- Closes the rear of a robot arm's base, and carries its electrical and air fittings. 400 a year.
- Positions: x from the centre line, to the right seen from inside; z up from the table.
- Base: milled face 186 high, tapering from 116 wide to 109 at the top. Window x ±42, z 22 to 172. M4 threads at x ±48, z 18, 96 and 174. A 1 mm rubber gasket lies between.
- Outside: 16B connector at (-20, 116), opening 35 × 86, M4 screws on 32 × 103. Air valve, M3 screws at (24, 107) and (24, 129).
- Inside: circuit board, M3 on 30 × 92 about (22, 117). Battery strap, M3 at (±27, 42).
- M4 earth screws at (±36, 27), inside, each lug on a toothed washer that bites through paint. A 3 mm cable in a grommet passes at (22, 63).
- The connector is pushed and pulled by hand. Drips and wiping outside.

The panel has to seal a window and hold fittings on both of its sides, without loose nuts behind it. A flat steel plate does this: laser-cut, then drilled and tapped in a jig, tumbled and powder-coated white, with its threads plugged against the powder.

It is 4 mm thick so that the fittings screw straight into it. An M4 thread gets 4 / 0.7 = 5.7 turns; a 2 mm sheet would give fewer than three. The thickness also keeps the plate flat on its gasket between screws up to 96 mm apart.

The outline is 108 × 172 mm with 5 mm corners. It stays just inside the narrow top of the base's face and overlaps the window by 12 mm at the sides and bottom and 10 mm at the top, which gives the gasket its land. Six 4.5 mm clearance holes fix the plate. The cable's hole is 6.2 mm, for the grommet.

The model, in FreeCAD:

```python
"""Connector panel, lying on its outer face at z = 0; y is the height above the table, the brief's z."""

import FreeCAD as App
import Part
from FreeCAD import Vector

CLEAR = {3: 3.4, 4: 4.5, 5: 5.5, 6: 6.6, 8: 9, 10: 11}
PANEL_HALF, PANEL_Z, PANEL_THICK = 54, (10, 182), 4
PANEL_SCREW_X, PANEL_SCREW_Z = 48, (18, 96, 174)
PLUG_AT, PLUG_SCREWS, PLUG_CUT_OUT = (-20, 116), (32, 103), (35, 86)  # heavy-duty connector, size 16B
BOARD_AT = (22, 117)
BOARD_SCREWS = (30, 92)
CELL_Z = 42
STRAP_SCREWS = 54
VALVE_AT = (24, 118)
VALVE_SCREWS = 22
LEAD_HOLE_AT, LEAD_HOLE, EARTH_AT = (22, 63), 6.2, [(-36, 27), (36, 27)]


def spots(place, points):
    return [(place[0] + x, place[1] + y) for x, y in points]


def corners(wide, high):
    return [(x * wide / 2, y * high / 2) for x in (-1, 1) for y in (-1, 1)]


def panel(xs, ys, radius):
    box = Part.makeBox(xs[1] - xs[0], ys[1] - ys[0], PANEL_THICK, Vector(xs[0], ys[0], 0))
    upright = [e for e in box.Edges if e.BoundBox.ZLength > PANEL_THICK / 2]
    return box.makeFillet(radius, upright)


def centred(size, radius):
    return panel((-size[0] / 2, size[0] / 2), (-size[1] / 2, size[1] / 2), radius)


def rod(places, d, long):
    """Cylinders that stand on the places."""
    return [Part.makeCylinder(d / 2, long, Vector(x, y, 0)) for x, y in places]


PANEL_SCREWS_AT = [(way * PANEL_SCREW_X, z) for way in (-1, 1) for z in PANEL_SCREW_Z]


def panel_threads():
    """Where the board's posts, the cells' strap and the valve are screwed to the connector panel."""
    return [spots(BOARD_AT, corners(*BOARD_SCREWS)),
            spots((0, CELL_Z), [(-STRAP_SCREWS / 2, 0), (STRAP_SCREWS / 2, 0)]),
            spots(VALVE_AT, [(0, -VALVE_SCREWS / 2), (0, VALVE_SCREWS / 2)])]


plate = panel((-PANEL_HALF, PANEL_HALF), PANEL_Z, 5)
cuts = [centred(PLUG_CUT_OUT, 2).translated(Vector(*PLUG_AT, 0))]
cuts += rod(PANEL_SCREWS_AT, CLEAR[4], PANEL_THICK)
cuts += rod(spots(PLUG_AT, corners(*PLUG_SCREWS)) + EARTH_AT, 4, PANEL_THICK)
cuts += rod([place for group in panel_threads() for place in group], 3, PANEL_THICK)
cuts += rod([LEAD_HOLE_AT], LEAD_HOLE, PANEL_THICK)

result = plate.cut(cuts)
Part.show(result)
```
